Nine of these go into each eyeshadow palette, so we need 2.7 million a year. Each holds one shade of powder, which the filler presses into it in a nest that backs it all round.

The filler's nests fix the outside: 26 mm across and 3.5 mm high, open at the top, with a floor that stands flat. Afterwards the pan drops into a plastic well, 26.3 mm across at its foot with a 0.4 mm corner radius, and is stuck down from beneath. It must hold at least 1.2 g of powder at about 1.06 g/cm³, with the pressed face 0.2 mm below the rim. In use a brush presses on the powder with 5 N, and the palette may fall 1 m. The edge of the pan stays in view.

With the outside fixed, every tenth of wall costs powder. Aluminium 3003-H14 sheet of 0.4 mm leaves about 1.4 cm³ below the pressed face, or 1.5 g. Even half hard, it takes a draw as shallow as this.

The cup is shallow: its blank is only some 1.2 times as wide as the pan, so one stroke draws it. Strip is blanked, drawn, embossed at the bottom of the stroke and trimmed to height, then tumbled to take off the burr. The bottom radius is 1.2 mm outside, three times the sheet, which spares the metal and clears the well's 0.4 mm corner.

A ring 14 mm across is pressed up 0.3 mm into the floor. It stiffens the thin disc and gives the powder a raised line to grip, for about 0.03 cm³ of lost volume. The floor on both sides of it stays flat, to stand in the well and take the adhesive.

The model, in CadQuery:

```python
"""Pan."""

import math

import cadquery as cq

PAN_D, PAN_H = 26, 3.5  # the standard round pan
PAN_T, PAN_R = 0.4, 1.2  # sheet and bottom radius
RING_D, RING_R, RING_H = 14, 4, 0.3  # a ring in the floor stiffens it and keys the cake


def pan_form(inset, height):
    """All that lies inside the pan's outer skin, moved in by inset, up to height."""
    # the ring's crown and the radii at its feet are tangent on the line between their centres
    ring_x, ring_z = RING_D / 2, RING_H - RING_R
    foot_z = PAN_R - ring_z
    foot_x = math.sqrt((RING_R + PAN_R) ** 2 - foot_z**2)
    k = (RING_R + inset) / (RING_R + PAN_R)
    return (
        cq.Workplane("XZ")
        .moveTo(0, inset)
        .lineTo(ring_x - foot_x, inset)
        .tangentArcPoint((ring_x - k * foot_x, ring_z + k * foot_z), relative=False)
        .tangentArcPoint((ring_x + k * foot_x, ring_z + k * foot_z), relative=False)
        .tangentArcPoint((ring_x + foot_x, inset), relative=False)
        .lineTo(PAN_D / 2 - PAN_R, inset)
        .tangentArcPoint((PAN_D / 2 - inset, PAN_R), relative=False)
        .lineTo(PAN_D / 2 - inset, height)
        .lineTo(0, height)
        .close()
        .revolve(360, (0, 0, 0), (0, 1, 0))
    )


result = pan_form(0, PAN_H).cut(pan_form(PAN_T, PAN_H))
```
